Inside a robot's forearm, this shaft connects the roll reducer to the wrist's fork, whose mounting face is 475 mm ahead of the reducer's output face. The output is 92 mm across and stands 4 mm out of the reducer's case, with eight M8 threads on a 72 mm circle and an 8 mm dowel. A cable sleeve's collar, 58 mm across and 3 mm thick, is gripped between output and shaft. The fork has eight M8 clearance holes and two holes for 8 mm dowels on a 132 mm circle. A ball bearing, 130 × 165 × 18 mm, must be fixed on the shaft with its middle 438 mm from the output; a 150 mm lip seal runs from 455 to 470 mm. Moulded cable sockets 15 mm across pass through the middle. Expect 430 N m of torque, and in an emergency stop 490 N m and 2.2 kN across the arm at 1278 mm. Keep it light. 300 a year.

The front end is much wider than the rest, and the whole is hollow, so turning it from bar would waste most of the metal. It is cast in A356 round one core, then turned at its head, pilot and journal.

The middle is 102 mm outside and 92 mm inside. The bore is set by the rear screws: M8 heads on a 72 mm circle need 85 mm, and a key reaches them from the front. Just behind the bearing the emergency stop bends this 5 mm wall with about 1650 N m, or 47 MPa; the torque adds 7 MPa of shear.

The bearing's inner ring is pressed on a 130.04 mm journal, between a 138 mm shoulder and a circlip. The 150 mm head has room for the fork's threads and dowels, and its rim is the seal's running face. It ends in a 5 mm cone to 145 mm, which opens the lip as the seal is pushed on. Bare A356 is too soft for the running face: it has about 80 HB, where a lip seal wants 45 HRC, or some 420 HB, and grit under the lip would groove it. Hard-anodising might not reach that on an alloy with 7% silicon. So the rim and its cone are plated with electroless nickel, 50 µm thick, which has about 500 HV, or 49 HRC, without a hardening bake that would soften the casting. The rim is turned to 149.9 mm before plating, and polished to Ra 0.2 to 0.8 µm after it. All else is masked: the whole layer grows outward, which would narrow the dowel holes by 0.1 mm and tighten the threads.

The part in FreeCAD (millimetres):

```python
"""Torque tube. Its bearing's inner ring lies between a shoulder and a circlip."""

import math
import FreeCAD as App
import Part
from FreeCAD import Vector


def facing(origin, normal):
    """The placement of a face, its normal pointing out of the metal."""
    return App.Placement(Vector(*origin), App.Rotation(Vector(1, 0, 0), 0 if normal == UP else 180))


def polar(radius, angle):
    return radius * math.cos(math.radians(angle)), radius * math.sin(math.radians(angle))


def ring_of(circle, count, start=None):
    """Evenly spaced spots on a bolt circle, straddling the axes unless start is given."""
    return [polar(circle / 2, (180 / count if start is None else start) + 360 * k / count) for k in range(count)]


UP = (0, 0, 1)
DOWN = (0, 0, -1)
PITCH = {3: 0.5, 4: 0.7, 5: 0.8, 6: 1, 8: 1.25, 10: 1.5, 12: 1.75, 16: 2}
CLEAR = {3: 3.4, 4: 4.5, 5: 5.5, 6: 6.6, 8: 9, 10: 11, 12: 13.5}
LEAD_IN = 0.5
CLOCKING_DOWEL = (8, 20, 11)
CLOCKING_PLAY = 0.2
WRIST_OUTPUT, WRIST_OUTPUT_SCREWS, WRIST_DOWEL = 92, (72, 8, 8), (36, 0)  # screws are (circle, count, thread)
ROLL_BEARING = (130, 165, 18)
BEARING_CIRCLIP = (130, 127, 2.5, 2.65, 4)
FOREARM_SEAL = (150, 170, 15)
SEAL_CONES = {FOREARM_SEAL[0]: (145, 5)}  # the lead-in of the seal's shaft: diameter at the tip, and length
BARREL_FRONT = -195
ROLL_OUTPUT_X = -190
TUBE_LENGTH = 465
PARTING_GAP = 5
TORQUE_LENGTH = ROLL_OUTPUT_X - BARREL_FRONT + TUBE_LENGTH + PARTING_GAP
TORQUE_D, TORQUE_BORE, TORQUE_LEDGE, TORQUE_MOUTH, TORQUE_HEAD, ROLL_COLLAR, FORK_CIRCLE = 102, 92, 12, 54, (FOREARM_SEAL[0], 26), (58, 3), 132
TORQUE_SHOULDER = TORQUE_LENGTH - TORQUE_HEAD[1] - 2
TORQUE_HEAD_BORE, ROLL_GRIP, CIRCLIP_LAND = 108, 0.04, 7  # the bearing has C3 clearance for this grip; the journal behind the circlip
# Holes that enter a face: face, spots, diameter, depth and kind ("clear", "tap" or "ream blind")
TORQUE_HOLES = (facing((0, 0, TORQUE_LEDGE), UP), ring_of(*WRIST_OUTPUT_SCREWS[:2]), CLEAR[WRIST_OUTPUT_SCREWS[2]], TORQUE_LEDGE, "clear")
TORQUE_CLOCKING = (facing((0, 0, 0), DOWN), [WRIST_DOWEL], CLOCKING_DOWEL[0] + CLOCKING_PLAY, TORQUE_LEDGE, "clear")
FORK_TAPS = (facing((0, 0, TORQUE_LENGTH), UP), ring_of(FORK_CIRCLE, 8), 8, 17, "tap")
TORQUE_DOWEL_HOLES = (FORK_TAPS[0], ring_of(FORK_CIRCLE, 2, 0), CLOCKING_DOWEL[0], 11, "ream blind")


def outline(points):
    """A face through (radius, height) points; a third number rounds that corner."""
    spots, marks = [Vector(p[0], 0, p[1]) for p in points], []
    for k, p in enumerate(points):
        here = spots[k]
        if len(p) < 3:
            marks.append((here, None, here))
            continue
        back, on = (spots[k - 1] - here).normalize(), (spots[(k + 1) % len(spots)] - here).normalize()
        half = back.getAngle(on) / 2
        marks.append((here + back * (p[2] / math.tan(half)), here + (back + on).normalize() * (p[2] / math.sin(half) - p[2]), here + on * (p[2] / math.tan(half))))
    edges = []
    for (first, middle, last), following in zip(marks, marks[1:] + marks[:1]):
        if middle is not None:
            edges.append(Part.Arc(first, middle, last).toShape())
        if (following[0] - last).Length > 1e-6:
            edges.append(Part.LineSegment(last, following[0]).toShape())
    return Part.Face(Part.Wire(edges))


def spin(points):
    """Revolves (radius, height) points about Z."""
    return Part.makeSolid(outline(points).revolve(Vector(0, 0, 0), Vector(0, 0, 1), 360))


def pilot_hole(d, depth, kind):
    """The drill's diameter, and how deep its full diameter goes under the face."""
    if kind == "tap":
        return round(d - PITCH[d] + 0.01, 1), depth + 2 * PITCH[d]
    return round(d - (0.3 if d < 13 else 0.5), 1), depth + 0.5


def drill(*patterns):
    """The cutters of the holes."""
    cutters = []
    for face, spots, d, depth, kind in patterns:
        r = d / 2
        points = [(0, 0.5), (r, 0.5)]
        if kind in ("tap", "ream blind"):
            core, floor = pilot_hole(d, depth, kind)
            points += [(r, -depth), (core / 2, -depth), (core / 2, -floor), (0, -floor - 0.3 * core)]
        else:
            points += [(r, -depth - 0.5), (0, -depth - 0.5)]
        cutter = spin(points)
        for u, v in spots:
            place = face * App.Placement(Vector(u, v, 0), App.Rotation())
            cutters.append(cutter.transformed(place.toMatrix()))
    return cutters


def stepped(steps, inside=False):
    """The (radius, z) line of turned steps, their outer corners chamfered."""
    way, points = (-1 if inside else 1), []
    for k, (d, low, high) in enumerate(steps):
        edge = min(LEAD_IN, (high - low) / 4)
        open_low = k == 0 or way * (d - steps[k - 1][0]) > 0
        open_high = k == len(steps) - 1 or way * (d - steps[k + 1][0]) > 0
        points += [(d / 2 - way * edge, low), (d / 2, low + edge)] if open_low else [(d / 2, low)]
        points += [(d / 2, high - edge), (d / 2 - way * edge, high)] if open_high else [(d / 2, high)]
    return points


def seal_lead_in(steps):
    """The line of turned steps, the last of which ends in the cone that opens a lip seal."""
    d, _, end = steps[-1]
    tip, length = SEAL_CONES[d]
    return stepped(steps)[:-2] + [(d / 2, end - length), (tip / 2, end)]


def round_groove(floor, low, width):
    return spin([(floor / 2, low), (floor / 2 + 3, low), (floor / 2 + 3, low + width), (floor / 2, low + width)])


TORQUE_GROOVE = TORQUE_SHOULDER - ROLL_BEARING[2] - BEARING_CIRCLIP[3]
TORQUE_JOURNAL = TORQUE_GROOVE - CIRCLIP_LAND
# The head's rim and cone, on which the seal runs, have 50 µm of electroless nickel, polished to Ra 0.2 to 0.8 µm; sizes are over the plating, and all else is masked
TORQUE_FRONT = seal_lead_in([(ROLL_BEARING[0] + ROLL_GRIP, TORQUE_JOURNAL, TORQUE_SHOULDER), (138, TORQUE_SHOULDER, TORQUE_SHOULDER + 2), (TORQUE_HEAD[0], TORQUE_SHOULDER + 2, TORQUE_LENGTH)])
TORQUE_REAR_BORE = stepped([(WRIST_OUTPUT, -3, 0), (ROLL_COLLAR[0], 0, ROLL_COLLAR[1]), (TORQUE_MOUTH, ROLL_COLLAR[1], TORQUE_LEDGE)], True)[:-2] + [(TORQUE_MOUTH / 2, TORQUE_LEDGE)]
TORQUE_WAIST = [(TORQUE_D / 2 + 2, -3), (TORQUE_D / 2 + 2, 24, 20), (TORQUE_D / 2, 40, 20), (TORQUE_D / 2, TORQUE_JOURNAL - 24, 20)]
TORQUE_FRONT_BORE = [(TORQUE_BORE / 2, TORQUE_JOURNAL - 20, 20), (TORQUE_HEAD_BORE / 2, TORQUE_JOURNAL, 20), (TORQUE_HEAD_BORE / 2, TORQUE_LENGTH)]

tube = spin(TORQUE_WAIST + TORQUE_FRONT + [*TORQUE_REAR_BORE, (TORQUE_BORE / 2, TORQUE_LEDGE), *TORQUE_FRONT_BORE][::-1])
tube = tube.cut(round_groove(BEARING_CIRCLIP[1], TORQUE_GROOVE, BEARING_CIRCLIP[3]))
tube = tube.cut(drill(TORQUE_HOLES, TORQUE_CLOCKING, FORK_TAPS, TORQUE_DOWEL_HOLES))

result = tube
Part.show(result)
```
